Close the drawer's water tank for good, leaving a filler. Datum: floor under the robot's centre, x right, y forward, z up.

The ABS tank's rim is at z 71.5. Its opening spans x ±86.2 from y -127.8 back to radius 161.3, plus a strip x 68.3 to 86.2 forward to y -70.8. It goes round a dry latch well, x ±16.6, behind y -146.7. The drawer's outside is x ±88, y -69 and radius 163.2. A hinged dust lid ends at x 66.9 and y -126.4. The deck above is at z 74.

The latch's nose, 14.1 mm wide, y -152.45 to -148.75 at the rim, slides up through this part, which guides it and stops its 2 N spring.

Filler at (-45, -141): a rubber plug with a 14.5 mm neck gripping 2 mm, an 18.4 x 1.4 mm flange, and a pull tab 8 mm wide reaching 21 mm, 11° from x. Wet fingers must get under the tab. Yearly need: 50,000.

A joint that must never leak or open calls for a weld, so the lid is ABS like the tank, injection moulded, and joined by ultrasound. A ridge 0.8 mm wide and 0.4 mm high runs along the rim and melts; the lid sinks by that height. A 1 mm lip just inside the opening centres it first.

The plate is 1.6 mm thick and L-shaped, 0.4 mm clear of the dust lid. Its top is at z 73.5 before welding and 73.1 after, under the deck at 74. The L's inner corner has a radius of 2.4 mm, so that the plate carries the ridge's full width; a sharp corner leaves 0.4 mm of that width outside the plate, which weakens the seal. The dust lid's corner has a radius of 2 mm, so the gap stays 0.4 mm.

Round the filler it thickens to a 22 mm boss, with 2 mm left for the plug to grip. Flange and tab lie in a recess 1.5 mm deep, so nothing catches on the deck. The tab ends over a scoop 29 x 14.4 mm and 5 mm deep, where a fingertip gets under it.

The latch's slot leaves 0.1 mm in front of the nose and behind it. That keeps it upright, and the plate round the slot stops it.

CAD program (CadQuery, mm):

```python
"""Tank lid."""

import math
import cadquery as cq

WALL, THIN = 2, 1.6
DRAFT, DEEP_DRAFT = 1, 0.6
RIB_COVE = 0.8  # radius of the inside corners at ribs and thin walls
DIRECTOR_W, DIRECTOR_H, DIRECTOR_SLOPE = 0.8, 0.4, 38  # ridge that melts in an ultrasonic weld
BODY_R = 164
SEAM = 24
TOP = 80
BAY_X = 88
BIN_Y = -69
BIN_TOP = 71.5
DUST_X = (-86.2, 66.2)
DUST_Y = (-125.7, -70.8)
LATCH_Y = -148.6
LATCH_Z = 57.3
LATCH_NOSE = 4
LATCH_PLAY = 0.1
FILLER = (-45, -141)
PULL_TAB, PULL_TURN, SCOOP, SCOOP_SIZE = (21, 8), 11, (-20.5, -137.3), (29, 14.4, 5)  # the plug's tab, and the finger scoop under its end


def lean(height, draft=DRAFT):
    return height * math.tan(math.radians(draft))


def box(x0, x1, y0, y1, z0, z1):
    return cq.Workplane("XY", origin=(x0, y0, z0)).box(x1 - x0, y1 - y0, z1 - z0, centered=False)


def pin(d, z0, z1, at=(0, 0)):
    return cq.Workplane("XY", origin=(*at, z0)).circle(d / 2).extrude(z1 - z0)


def scoop(length, width, z0, z1, r):
    """A slot-shaped bowl from z0 down to z1, with its bottom edge rounded."""
    return (
        cq.Workplane("XY", origin=(*SCOOP, z0))
        .slot2D(length, width)
        .extrude(z1 - z0, taper=10)
        .faces("<Z")
        .edges()
        .fillet(r)
    )


def latch_faces(z):
    """The rear and the front face of the latch's nose at a height."""
    taper = lean(z - LATCH_Z, DEEP_DRAFT)
    return LATCH_Y - LATCH_NOSE + taper, LATCH_Y - taper


def tank_shape(inset, z0, z1, draft=0):
    """The tank's plan: across the rear and forward along the right side, round the latch's well."""
    right, divider, side, front = BAY_X - 1.8, DUST_Y[0] - 2.1, DUST_X[1] + 2.1, BIN_Y - 1.8
    well_x, well_y = 16.6, LATCH_Y + 1.9

    def on_arc(x):
        return x, -math.sqrt((BODY_R - 2.7) ** 2 - x**2)

    outline = (
        cq.Workplane("XY", origin=(0, 0, z0))
        .moveTo(right, front)
        .lineTo(side, front)
        .lineTo(side, divider)
        .lineTo(-right, divider)
        .lineTo(*on_arc(-right))
        .threePointArc(on_arc(-50), on_arc(-well_x))
        .lineTo(-well_x, well_y)
        .lineTo(well_x, well_y)
        .lineTo(*on_arc(well_x))
        .threePointArc(on_arc(50), on_arc(right))
        .close()
        .val()
    )
    plan = cq.Face.makeFromWires(outline)
    plan = plan.fillet2D(2.2, plan.Vertices())
    return (
        cq.Workplane("XY", origin=(0, 0, z0))
        .add(plan.outerWire())
        .toPending()
        .offset2D(-inset)
        .extrude(z1 - z0, taper=draft)
    )


def director(inset, rim):
    """The energy director of the lid: a ridge along the tank's plan, whose crest stands on the rim."""
    return tank_shape(inset - DIRECTOR_W / 2, rim + DIRECTOR_H, rim, DIRECTOR_SLOPE).cut(
        tank_shape(inset + DIRECTOR_W / 2, rim + DIRECTOR_H, rim, -DIRECTOR_SLOPE)
    )


face, top, (length, width, depth), (rear, front) = BIN_TOP + DIRECTOR_H, BIN_TOP + WALL, SCOOP_SIZE, latch_faces(BIN_TOP)

lid = (
    box(-BAY_X, BAY_X, -200, DUST_Y[0] - 1.1, face, top)
    .union(box(DUST_X[1] + 1.1, BAY_X, -140, BIN_Y, face, top).edges("|Z").fillet(2))
    .intersect(pin(2 * (BODY_R - lean(BIN_TOP - SEAM)), 0, TOP))
    .union(scoop(length + 2 * THIN, width + 2 * THIN, face, top - depth - THIN, RIB_COVE + THIN))
    .union(pin(22, BIN_TOP - 1.5, top, FILLER))
)
# the filler's boss, where it meets the underside
lid = (
    lid.edges("%CIRCLE")
    .filter(lambda e: abs(e.radius() - 11) < 0.001 and abs(e.Center().z - face) < 0.001)
    .fillet(RIB_COVE)
)
# the L's inner corner runs round the dust lid's, and carries the ridge's full width
lid = lid.edges(
    cq.selectors.NearestToPointSelector((DUST_X[1] + 1.1, DUST_Y[0] - 1.1, (face + top) / 2))
).fillet(2.4)

lid = lid.union(
    tank_shape(0.1, face, BIN_TOP - 1).cut(tank_shape(1.1, face, BIN_TOP - 1))
).union(director(-0.5, BIN_TOP))

pull_tab = (
    box(0, PULL_TAB[0], -PULL_TAB[1] / 2 - 0.4, PULL_TAB[1] / 2 + 0.4, top - 1.5, top)
    .rotate((0, 0, 0), (0, 0, 1), PULL_TURN)
    .translate((*FILLER, 0))
)
lid = (
    lid.cut(pin(19, top - 1.5, top, FILLER))
    .cut(pin(14, BIN_TOP - 2, top, FILLER))
    .cut(scoop(length, width, top, top - depth, RIB_COVE))
    .cut(pull_tab)
    .cut(box(-7.3, 7.3, rear - LATCH_PLAY, front + LATCH_PLAY, BIN_TOP - 2, top))
)

result = lid
```
